The wrist housing of a welding robot tilts between two forearm cheeks, 56 mm to each side, and carries the turning tool flange; the datum is where tilt axis and tool axis cross. On the left, 54 mm out, a reducer drives it through a 16 mm spigot, six M4 on a 26 mm circle and two 4 mm dowels on a 30 mm circle; on the right a gear cover closes it 42.5 mm out, over gears on the tilt axis and on a layshaft 42 mm ahead; in front an 80 mm bearing seats 74 mm ahead, under a cap held by six M4 on a 92 mm circle. Behind that bearing a guide bush is pressed into a 26 mm bore round the tool axis, and on the tilt axis a 37 mm end cap shuts the hole through which the reducer's screws go in. Two 4 mm holes, 6 mm deep, take the gauge pins that set the tilt at 90° up from the forearm and the flange at zero: one 52 mm ahead on the left, one 70 mm ahead below. A 15 mm torch hose runs in along the tool axis, the tilt drive peaks at 43 N m, grease must stay in and spatter out, and 400 are needed a year.

The hose decides the shape. It needs the middle free, so the housing is a round barrel with two separate arms behind it: a yoke on the left for the drive and a gear case on the right. The gear case ends 11.5 mm from the axis, 4 mm clear of the hose.

Investment casting forms the gap between the arms without a sand core and leaves little to cut. A356 keeps the weight at the arm's end low. The barrel is 106 mm across, which leaves 3 mm to each cheek and 13 mm of metal round the bearing for the cap's threads.

If the two dowels carried the whole tilting peak, each would take 43 / 0.030 = 1.4 kN. Over 4 × 6 mm of aluminium that is 60 MPa, and the six screws help by friction. The gear chamber and the front bores are cast 1 mm small all round, as cutting them from the solid would turn some 250 of 600 cm³ into chips. The gear chamber is then cut to size from the cover's side, the bearing seat from the front. Two plugged ports let grease in and out.

The model, in CadQuery:

```python
"""Wrist housing."""

import math
import cadquery as cq


def down(z, x=0, y=0):
    """A face that looks down. Its (u, v) is (x, -y)."""
    return cq.Plane((x, y, z), (1, 0, 0), (0, 0, -1))


def right(y, x=0, z=0):
    """A face that looks to the robot's right. Its (u, v) is (x, z)."""
    return cq.Plane((x, y, z), (1, 0, 0), (0, -1, 0))


def left(y, x=0, z=0):
    """A face that looks to the robot's left. Its (u, v) is (x, -z)."""
    return cq.Plane((x, y, z), (1, 0, 0), (0, 1, 0))


def fore(x, y=0, z=0):
    """A face that looks forward. Its (u, v) is (y, z)."""
    return cq.Plane((x, y, z), (0, 1, 0), (1, 0, 0))


def aft(x, y=0, z=0):
    """A face that looks back. Its (u, v) is (y, -z)."""
    return cq.Plane((x, y, z), (0, 1, 0), (-1, 0, 0))


def polar(radius, angle):
    return radius * math.cos(math.radians(angle)), radius * math.sin(math.radians(angle))


def circle_of(count, diameter, first=0):
    return tuple(polar(diameter / 2, first + k * 360 / count) for k in range(count))


PITCH = {3: 0.5, 4: 0.7, 5: 0.8, 6: 1, 8: 1.25, 10: 1.5, 12: 1.75}  # ISO 261, coarse
CLEARANCE = {3: 3.4, 4: 4.5, 5: 5.5, 6: 6.6, 8: 9, 10: 11}  # ISO 273, medium
COUNTERBORE = {3: 6.5, 4: 8, 5: 9.5, 6: 11, 8: 14, 10: 17}


class Bolts:
    """A pattern of socket screws. The face is that of the tapped piece, and looks toward the heads."""

    def __init__(self, face, spots, d, length, grip):
        self.face, self.spots, self.d, self.length, self.grip = face, spots, d, length, grip

    @property
    def thread(self):
        return math.ceil(self.length - self.grip + 1.5 * PITCH[self.d])

    @property
    def drilled(self):
        return self.thread + 2 * PITCH[self.d]


DRAFT = 1.5
LEAD_IN = 0.5  # chamfer of seats and turned edges
WRIST_R, WRIST_BACK, WRIST_FRONT = 53, 48, 89
GEAR_CASE_R, GEAR_CASE_END_R, GEAR_CASE_IN, GEAR_CASE_OUT = 42, 33, -11.5, -42.5
LAYSHAFT_X = 42
YOKE_R, YOKE_IN, YOKE_OUT = 27, 38, 54
PLUG_D = 10
PLUG_THREAD = 10
GREASE_WAY = 4
WRIST_ZERO_D = 4
ZERO_DEPTH = 6
J5_ZERO = 52
J6_ZERO = (70, 112.5)
DOWEL = (4, 12)
OUTPUT_SPIGOT, OUTPUT_SPIGOT_L = 16, 3
J5_OUTPUT = Bolts(right(YOKE_OUT), circle_of(6, 26), 4, 25, YOKE_OUT - YOKE_IN - 0.5)
J5_DOWELS = circle_of(2, 30, 90)  # they can take the tilt drive's whole peak of 43 N m without the screws' grip
SPUR_Y = -33.5
LAY_BEARING = (7, 17, 5)
J6_BEARING = (50, 80, 13)
CHAMBER_R, CHAMBER_END_R, CHAMBER_FLOOR, BEARING_RELIEF = 30, 25, -20.5, 14
END_CAP = (37, 7)
GEAR_COVER_BOLTS = Bolts(right(GEAR_CASE_OUT), (polar(37, 95), polar(37, 180), polar(37, 265), (56.5, 25), (56.5, -25)), 3, 12, 6.5)
COVER_DOWELS = (polar(37, 137), (30, -31.5))  # they set the cover's bearings in line; its face is closed with flange sealant
BEVEL_ROOM, BEVEL_ROOM_X, J6_BEARING_X = 68, 54, 74
BUSH_SPIGOT = 26
WRIST_PLUGS = [
    cq.Plane(cq.Location((0, 0, 0), (0, 1, 0), 138) * fore(GEAR_CASE_R - 1, SPUR_Y).location),
    cq.Plane(cq.Location((0, 0, 0), (1, 0, 0), 30) * down(1 - WRIST_R, 63).location),
]  # in at the spurs, out at the bevels
CAP_BOLTS = Bolts(fore(WRIST_FRONT), circle_of(6, 92, 30), 4, 20, 12)


def link_outline(r0, r1, length, face="XY"):
    """Two circles on the u axis, joined by their tangents."""
    a = math.degrees(math.acos((r0 - r1) / length))
    px, py = polar(r0, a)
    qx, qy = polar(r1, a)
    return (
        cq.Workplane(face)
        .moveTo(px, py)
        .threePointArc((-r0, 0), (px, -py))
        .lineTo(length + qx, -qy)
        .threePointArc((length + r1, 0), (length + qx, qy))
        .close()
    )


def drafted(sketch, face, height, edge):
    """The sketch, raised from a face with the foundry's draft; edge rounds its far end."""
    block = sketch.extrude(height, taper=DRAFT).faces(">Z").edges().fillet(edge)
    return cq.Workplane(obj=block.val().moved(face.location))


def holes(part, face, spots, *steps):
    """Feature: holes of one (diameter, height) profile, from the bottom up."""
    profile = [(0, steps[0][1]), *[(d / 2, w) for d, w in steps], (0, steps[-1][1])]
    tool = cq.Workplane("XZ").polyline(profile).close().revolve(360, (0, 0, 0), (0, 1, 0)).val()
    tools = cq.Workplane(face).pushPoints(spots).eachpoint(lambda loc: tool.moved(loc), True)
    return part.cut(tools, clean=False)


def tap_drill(d):
    return round(d - PITCH[d], 1)


def bore(part, face, d, depth, spots=((0, 0),), above=0, lead_in=0):
    """Feature: round holes into a face of the part."""
    top = [(d, -lead_in), (d + 2 * lead_in, 0)] if lead_in else [(d, above)]
    return holes(part, face, spots, (d, -depth), *top)


def tap(part, bolts):
    """Feature: the blind tapped holes of a screw pattern."""
    drill = tap_drill(bolts.d)
    return holes(part, bolts.face, bolts.spots,
                 (drill, -bolts.drilled), (drill, -bolts.thread), (bolts.d, -bolts.thread), (bolts.d, 0))


def clear(part, bolts, sunk):
    """Feature: the clearance holes of a screw pattern, with counterbores or spot faces that are sunk deep."""
    hole, head = CLEARANCE[bolts.d], COUNTERBORE[bolts.d]
    return holes(part, bolts.face, bolts.spots,
                 (hole, 0), (hole, bolts.grip), (head, bolts.grip), (head, bolts.grip + sunk))


def wrist_body():
    drum = drafted(cq.Workplane("XY").circle(WRIST_R), aft(WRIST_FRONT), WRIST_FRONT - WRIST_BACK, 5)
    gear_case = drafted(link_outline(GEAR_CASE_R, GEAR_CASE_END_R, LAYSHAFT_X), left(GEAR_CASE_OUT), GEAR_CASE_IN - GEAR_CASE_OUT, 12)
    yoke = drafted(link_outline(YOKE_R, YOKE_R + 3, WRIST_BACK + 4), right(YOKE_OUT), YOKE_OUT - YOKE_IN, 4)
    return drum.union(gear_case).union(yoke)


def grease_port(part, face, depth):
    part = bore(part, face, PLUG_D, PLUG_THREAD, above=3)
    part = bore(part, face, PLUG_D - 1, PLUG_THREAD + 2)
    return bore(part, face, GREASE_WAY, depth)


def dowel_holes(part, face, spots, depth=DOWEL[1] / 2, d=DOWEL[0]):
    """Feature: reamed holes with a lead-in."""
    return bore(part, face, d, depth, spots, lead_in=0.3)


mouth, front = GEAR_COVER_BOLTS.face, CAP_BOLTS.face
wrist = (
    wrist_body()
    .cut(link_outline(GEAR_CASE_R + 1, GEAR_CASE_END_R + 1, LAYSHAFT_X, mouth).extrude(WRIST_R))
    .cut(link_outline(CHAMBER_R, CHAMBER_END_R, LAYSHAFT_X, mouth).extrude(GEAR_CASE_OUT - CHAMBER_FLOOR))
)
wrist = bore(wrist, right(CHAMBER_FLOOR), END_CAP[0], GEAR_CASE_IN - CHAMBER_FLOOR)
wrist = bore(wrist, right(CHAMBER_FLOOR, LAYSHAFT_X), LAY_BEARING[1], LAY_BEARING[2], lead_in=LEAD_IN)
wrist = bore(wrist, right(CHAMBER_FLOOR, LAYSHAFT_X), BEARING_RELIEF, LAY_BEARING[2] + 0.5)
wrist = bore(wrist, front, J6_BEARING[1], WRIST_FRONT - J6_BEARING_X, lead_in=LEAD_IN)
wrist = bore(wrist, front, BEVEL_ROOM, WRIST_FRONT - BEVEL_ROOM_X)
wrist = bore(wrist, front, BUSH_SPIGOT, WRIST_FRONT - WRIST_BACK + 1)
wrist = bore(wrist, left(YOKE_OUT), OUTPUT_SPIGOT, OUTPUT_SPIGOT_L + 1, lead_in=LEAD_IN)
wrist = clear(wrist, J5_OUTPUT, 2)
wrist = dowel_holes(wrist, left(YOKE_OUT), J5_DOWELS)
wrist = dowel_holes(wrist, mouth, COVER_DOWELS)
for face in (left(YOKE_OUT, J5_ZERO), down(-WRIST_R, J6_ZERO[0])):
    wrist = bore(wrist, face, WRIST_ZERO_D, ZERO_DEPTH)
wrist = grease_port(wrist, WRIST_PLUGS[0], GEAR_CASE_R - CHAMBER_R)
wrist = grease_port(wrist, WRIST_PLUGS[1], WRIST_R - BEVEL_ROOM / 2)
wrist = tap(wrist, GEAR_COVER_BOLTS)
wrist = tap(wrist, CAP_BOLTS)

result = wrist
```
